Between each engine foot and its rubber mount there is a joining piece, and that is the part wanted here. A set has four, so 1,200 a year.

Datum is the mount's vertical axis. The mount offers a flat top 44 mm across with an M16 thread in its middle; the screw's flange is 35 mm across. The foot is an upright 20 mm plate, 120 mm wide, that stands on top. Its faces are 40 and 60 mm from the axis. On two feet it stands on the engine's side of the mount, on the other two on the outer side. It must be joined along both faces.

The engine weighs 880 kg. Its weight gives 2.2 kN a mount, and 0.8 g sideways in transport, acting about 450 mm above the mounts, adds 6.9 x 450 / 480 / 2 = 3.2 kN on the loaded side: 5.4 kN in all. Expect steady vibration, and oil.

This plate passes the load from an upright to a mount that stands 50 mm beside it. It is 120 x 140 mm, laser-cut from 20 mm S235, with a drilled 17.5 mm hole in the middle for the M16 screw.

The upright's far face is 60 mm from the axis. Half the length is 70 mm, so a 10 mm ledge remains for the outer fillet. The plate is the same both ways round. One piece therefore serves all four feet. It can still be welded on a quarter turn wrong: its edge is then 60 mm from the axis, flush with the upright's far face, and the outer fillet has no ledge. So the 140 mm sides must lie flush with the upright's edges before it is tacked; a plate that stands out 10 mm on either side of the upright is turned wrong.

The near face of the upright is 40 mm from the axis, which leaves 22 mm beside the screw's flange for a socket.

Bending at that face is 5.4 kN x 40 mm = 216 N m. On 120 x 20 mm this is 27 MPa, so strength would allow a thinner plate. I keep 20 mm because the uprights are cut from it too.

The model, in CadQuery:

```python
"""Foot sole."""

import cadquery as cq

CLEAR = {3: 3.4, 4: 4.5, 5: 5.5, 6: 6.6, 8: 9, 10: 11, 12: 13.5, 16: 17.5}
FOOT_T, FOOT_W, FOOT_SOLE_L = 20, 120, 140


def make_foot_sole():
    """Under an engine foot, with a fillet on each side of it; from the mount's top"""
    return (
        cq.Workplane("XY")
        .rect(FOOT_W, FOOT_SOLE_L)
        .extrude(FOOT_T)
        .edges("|Z")
        .fillet(6)
        .faces(">Z")
        .workplane(origin=(0, 0, FOOT_T))
        .hole(CLEAR[16])
    )


result = make_foot_sole()
```
